Design the member that stops a drone's two removable wing panels from twisting about their main spar. It lies across the aircraft, 135 mm behind that spar, and stays in the centre section while the panels slide on and off it in the field.

From the centreline, it passes 12.3 mm holes in two 8 mm metal plates centred at x = ±62 mm and in two 6 mm plywood ribs whose outer faces are the joints at ±135 mm, and it is bonded into all four. Each panel offers a plastic-lined bore of 12.2 mm, from 0.4 to 20.4 mm beyond the joint, with free space behind. The worst case is one rear lift rotor at full thrust while the front one idles, which puts 0.8 kN across the member at that side's bore. Grit is likely, and 100 a year are wanted.

A round member through the whole centre section lines up both sides at once, so I use one straight length of 12 x 1.5 mm drawn tube, cut to 330 mm. That reaches 30 mm past each joint, which fills the 20 mm bore and leaves the chamfered end beyond it.

The 0.8 kN acts about 13 mm outboard of the rib's middle. That is 10.4 N m on a section modulus of 116 mm³, or 90 MPa. The figure is low only because the ribs hold the tube close to the joint. If a rib let go, the lever back to the metal plate would be near 80 mm and the stress about 550 MPa, beyond even this alloy's yield. I choose 7075-T6 for its margin if a rib's hole wears.

The outside edges of both ends have a 0.5 mm chamfer, so that the tube finds a gritty bore without shaving its lining. There are no cross holes, since the glue in the plates and ribs keeps the tube from creeping sideways out of a bore, and latches elsewhere hold the panels on.

The part in OpenSCAD (millimetres):

```openscad
// Rear joiner.

$fn = 96;

ROOT_X = 135;
REAR_JOINER = [12, 1.5];
TUBE_CHAMFER = 0.5;
REAR_ENGAGEMENT = 30;

// A round tube along x, centred on the origin, its outer edges chamfered by lead_in.
module tube(size, length, lead_in) {
    outer = size[0] / 2;
    inner = outer - size[1];
    end = length / 2;

    rotate([90, 0, 90])
        rotate_extrude()
            polygon([
                [inner, -end],
                [outer - lead_in, -end],
                [outer, -end + lead_in],
                [outer, end - lead_in],
                [outer - lead_in, end],
                [inner, end]
            ]);
}

tube(
    size = REAR_JOINER,
    length = 2 * (ROOT_X + REAR_ENGAGEMENT),
    lead_in = TUBE_CHAMFER
);
```
